- Half of a two-finger gripper's closed gear case. Two identical pieces, one turned by 180° about z, close on the plane y = 0.
- Datum: the gripper's middle; z from the underside of its 6 mm base plate.
- Motor: 22 mm diameter along x at z = 19, from x = 8 to −40. Its leads go down through an 8 mm hole in the base plate, at x = −30. Spur gears at x = 10 to 15; the larger, 25.6 mm across, is on the worm shaft.
- Worm shaft along x at z = 39, in flanged bushes of 8 mm outside diameter that seat at x = ±41.
- Worm wheels: 32.6 mm across, centred at x = ±31, z = 59, on 10 mm shafts in 12 mm bushes. Finger links pivot on 4 mm pins at x = ±12, z = 65.
- Cranks and links swing outside y = ±15.2, above z = 50. Pins and springs between the cranks sweep past the case's ends, 20.6 mm from the wheels' axes.
- Base plate: M4 screws at x = ±26, y = 15.4. A camera sits on the back: M3 at x = ±24.5, z = 22.
- Load: up to 1.67 kN on one wheel's teeth.
- Must keep grease in and ash out. 2 a year.

Making both halves alike saves a second set of programs and fixtures, so every pocket is mirrored about x = 0. The spare gear pocket and lead hole on the other side are the price.

Each half is milled from 7075, 102 mm wide and 19.5 mm deep. Pockets, bearing seats and pivots are cut from the split face in one set-up, which keeps worms and wheels at their centre distance.

Pocket depth follows what lies in it: 11.3 mm for the motor, 13.2 for the large spur gear, 10 for the worm wheels. A saddle 16 mm wide centres the motor near its face. The motor has 0.04 mm of play there, so glue holds it against its torque.

Above z = 48 the half is only 15 mm deep, so the cranks pass outside. That leaves a 5 mm wall round each crank shaft: 3 mm for its bush and 2 mm for its seal. The teeth's 1.67 kN puts 1,670 / (2 × 10 × 3) = 28 MPa on a wheel's two bushes; the finger's pull adds some. PTFE-lined bushes bear that easily at this slow swing.

Two 3 mm dowels align the halves. Four M3 screws, two from each side, close them.

Bare bushes, open lead holes, 4 mm square, and a dry split would let grease out and ash in. So each crank bore has a recess in the outer face, 12.5 mm across and 2 mm deep, for a 10 × 1.5 mm O-ring. The recess squeezes the ring by about a sixth, and the crank keeps it in. The bushes' designer is asked to shorten them from 5 mm to 3, since longer ones would fill the recesses, and to add the gripper's four O-rings. At assembly, a thin film of sealant goes on the split face, kept out of the bearing seats and the link pins' holes, and silicone fills both lead holes before the base plate goes on.

The part in CadQuery (millimetres):

```python
"""Palm half. Lies from y = 0 on; two of them close round motor, gears, worms and wheels.
O-rings on the crank shafts, sealant on the split and silicone in the lead holes keep grease in and ash out; they aren't drawn."""

import math
import cadquery as cq

PITCH = {2: 0.4, 2.5: 0.45, 3: 0.5, 4: 0.7, 5: 0.8, 6: 1, 8: 1.25, 10: 1.5, 12: 1.75}
CLEAR = {2: 2.4, 2.5: 2.9, 3: 3.4, 4: 4.5, 5: 5.5, 6: 6.6, 8: 9, 10: 11, 12: 13.5}
RUN = 0.03
GRIPPER_BASE_T = 6
PALM_FEET = (26, 15.4)
PALM_X, PALM_Y, PALM_TOP, PALM_WAIST, PALM_SHOULDER = 51, 19.5, 78, 15, 48  # above the shoulder it is only as thick as its waist
PALM_POCKET, PALM_DEEP, WHEEL_ROOM = 11.3, 13.2, (17, 10)  # depths for motor and spur gears; radius and depth for a worm wheel
PALM_SCREWS, PALM_SCREW_SEAT, PALM_DOWEL = [(46, 24), (5, 57)], 10, (45.5, 30.5)
CRANK_PIVOT = (31, 59)
INNER_PIVOT = (12, 65)
WORM_Z = 39
WORM_TO = 40
WORM_END = 44.5
MOTOR_Z = 19
MOTOR_D = 22
MOTOR_FACE = 8
MOTOR_LEAD_X, MOTOR_LEAD_D = -30, 4  # the lead leaves the palm right under the motor's tail, far from all gears
SPUR_MODULE = 0.8
SPUR_TEETH = 30
SIDE_PLAY = 0.1
CRANK_SHAFT_D = 10


def face(origin, normal):
    """A plane to drill into. Its own x is the piece's x."""
    return cq.Plane(origin, (1, 0, 0), normal)


def grid(xs, ys):
    return [(x, y) for x in xs for y in ys]


def both(v):
    return -v, v


def holes(body, plane, points, *steps):
    """Holes into a face: each step is a diameter and the depth that it reaches."""
    for d, depth in steps:
        body = body.cut(cq.Workplane(plane).pushPoints(points).circle(d / 2).extrude(-depth))
    return body


def tapped(size, depth):
    """A blind thread and the tap drill's hole under it."""
    return (size, depth), (round(size - PITCH[size], 1), depth + 3 * PITCH[size])


def reamed(d, depth):
    """A blind dowel hole and its pilot hole."""
    return (d, depth), (round(d - 0.2, 1), depth + 1)


def mirrored(half):
    """An outline from its right half."""
    return half + [(-x, z) for x, z in half[::-1]]


def flipped(points):
    """The same points, seen from the other side of their face."""
    return [(u, -v) for u, v in points]


PALM_CAMERA = grid(both(4.5 + 20), [22])
JOURNAL_D = 6
LINK_PIN = 4
DRIVE_PIN = 3
WORM_BUSH_D = JOURNAL_D + 2
WORM_BUSH_X = WORM_TO + SIDE_PLAY + 1
CRANK_BUSH_D = CRANK_SHAFT_D + 2
CRANK_SEAL = (12.5, 2)  # diameter and depth of the recess for a 10 x 1.5 O-ring, outside each crank bush


def round_groove(d, half, z):
    """A seat along x, as a ball mill leaves it."""
    r = d / 2
    k = r * math.sqrt(0.5)
    return (
        cq.Workplane("XY", origin=(0, 0, z))
        .moveTo(-half - r, 0)
        .threePointArc((-half - k, -k), (-half, -r))
        .lineTo(half, -r)
        .threePointArc((half + k, -k), (half + r, 0))
        .close()
        .revolve(360, (0, 0), (1, 0))
    )


split, back = face((0, 0, 0), (0, -1, 0)), face((0, PALM_Y, 0), (0, 1, 0))
waist, base = face((0, PALM_WAIST, 0), (0, 1, 0)), face((0, 0, GRIPPER_BASE_T), (0, 0, -1))
low, high = MOTOR_Z - MOTOR_D / 2 - 0.3, WORM_Z + 9.5
gears, saddle = WORM_Z + SPUR_MODULE * (SPUR_TEETH / 2 + 1) + 1, MOTOR_Z + 7
edge = [(PALM_X - 10, GRIPPER_BASE_T), (PALM_X, GRIPPER_BASE_T + 10), (PALM_X, PALM_TOP)]
room = [(MOTOR_FACE, saddle), (MOTOR_FACE, low), (WORM_BUSH_X, low), (WORM_BUSH_X, high)]

palm = (
    cq.Workplane("XZ")
    .polyline(mirrored(edge))
    .close()
    .extrude(-PALM_Y)
    .edges("|Y")
    .edges(">>Z[1]")
    .fillet(6)
    .edges("|Y")
    .edges(">Z")
    .fillet(PALM_TOP - CRANK_PIVOT[1])
)
palm = palm.cut(
    cq.Workplane("XY")
    .box(2 * PALM_X, PALM_Y - PALM_WAIST, PALM_TOP - PALM_SHOULDER, centered=(True, False, False))
    .translate((0, PALM_WAIST, PALM_SHOULDER))
)
palm = palm.cut(
    cq.Workplane("XZ")
    .polyline(mirrored(room))
    .close()
    .extrude(-PALM_POCKET)
    .edges("|Y")
    .edges("<Z or >Z")
    .fillet(3.2)
)
for way in (-1, 1):
    palm = palm.cut(
        cq.Workplane("XZ")
        .center(way * (MOTOR_FACE + 18) / 2, (low + gears) / 2)
        .rect(18 - MOTOR_FACE, gears - low)
        .extrude(-PALM_DEEP)
        .edges("|Y")
        .fillet(3.2)
    )
    crank = (way * CRANK_PIVOT[0], CRANK_PIVOT[1])
    palm = holes(palm, split, [crank], (2 * WHEEL_ROOM[0], WHEEL_ROOM[1]), (CRANK_BUSH_D, PALM_WAIST))
    palm = holes(palm, waist, flipped([crank]), CRANK_SEAL)
    palm = holes(palm, split, [(way * INNER_PIVOT[0], INNER_PIVOT[1])], (LINK_PIN + RUN, PALM_WAIST))
    palm = holes(palm, split, [(way * PALM_DOWEL[0], PALM_DOWEL[1])], *reamed(DRIVE_PIN + RUN * (way < 0), 7))
    palm = palm.cut(
        cq.Workplane("XY").center(way * MOTOR_LEAD_X, 0).rect(MOTOR_LEAD_D, MOTOR_LEAD_D).extrude(low + 3)
    )
palm = palm.cut(round_groove(WORM_BUSH_D, WORM_END, WORM_Z))
palm = palm.cut(round_groove(MOTOR_D, MOTOR_FACE + 3, MOTOR_Z))
palm = holes(palm, back, flipped(PALM_SCREWS), (6, PALM_Y - PALM_SCREW_SEAT), (CLEAR[3], PALM_Y))
palm = holes(palm, split, [(-x, z) for x, z in PALM_SCREWS], *tapped(3, 7.5))
palm = holes(palm, back, flipped(PALM_CAMERA), *tapped(3, 5))
palm = holes(palm, base, flipped(grid(both(PALM_FEET[0]), [PALM_FEET[1]])), *tapped(4, 7.5))

result = palm
```
